- Carries the idle end of a hoist drum in a cargo drone. The other end is driven by a gear motor.
- Datum: outer face of the drum's hub, distances along the drum's axis.
- The hub has a 12 mm bore, 20 mm deep, with a 4 mm cross hole 11 mm in from the face. The axle turns with the drum.
- A plastic bush of 12 mm bore sits in the frame plate, from 0.4 to 5.4 mm outside the face.
- The axle must go in from outside, through the bush, once the drum is in place.
- Load: up to 420 N across the axle at the motor's peak torque. 30 rpm, about 30 turns per delivery.
- Damp air, no lubrication.
- 40 a year.

This is a short plain pin, turned from 303 stainless bar in one set-up. Stainless runs dry in a plastic bush without rusting, and 303 cuts cleanly.

A single diameter of 11.92 mm runs from end to end. It gives 0.08 mm of play in both bores and lets the axle pass through the bush into the hub, which a collar would prevent.

It reaches 19 mm into the hub and 7.4 mm out of it, 2 mm past the bush, so the bush bears over its full length. At the hub's face the bending is at most 420 N x 5.4 mm = 2.3 N m, or about 14 MPa. The bush sees 420 / (12 x 5) = 7 MPa.

A 4 mm cross hole, 8 mm from the inner end, takes a spring pin through the hub. The pin turns the axle with the drum and keeps it from sliding out. A 0.5 mm chamfer on the inner end helps it in.

The model, in CadQuery:

```python
"""Drum axle."""

import cadquery as cq

WEB_X = 203
DRUM_D = 31.75
DRUM_PIN_IN = 11
SPRING_PIN_D = 4  # nominal diameter: that of the drilled hole
END_PLAY = 0.4  # between the hub's face and the bush's flange
DRUM_BUSH = (12, 14, 5, 20, 1)
PIN_PLAY = 0.04

HUB_FACE = WEB_X - DRUM_BUSH[4] - END_PLAY
DRUM_PIN_X = HUB_FACE - DRUM_PIN_IN
AXLE_IN = DRUM_PIN_X - 2 * SPRING_PIN_D  # where axle and gearbox shaft end in their hubs


def cross_pinned(piece):
    """A piece at a drum's end, its z counted from the drum's middle, with the hole for the pin."""
    pin = cq.Workplane("XZ", origin=(0, 0, DRUM_PIN_X)).circle(SPRING_PIN_D / 2).extrude(DRUM_D, both=True)
    return piece.cut(pin)


AXLE_D, AXLE_OUT = DRUM_BUSH[0] - 2 * PIN_PLAY, WEB_X + DRUM_BUSH[2] + 1

axle = (
    cq.Workplane("XY", origin=(0, 0, AXLE_IN))
    .circle(AXLE_D / 2)
    .extrude(AXLE_OUT - AXLE_IN)
    .faces("<Z")
    .edges()
    .chamfer(0.5)
)

result = cross_pinned(axle)
```
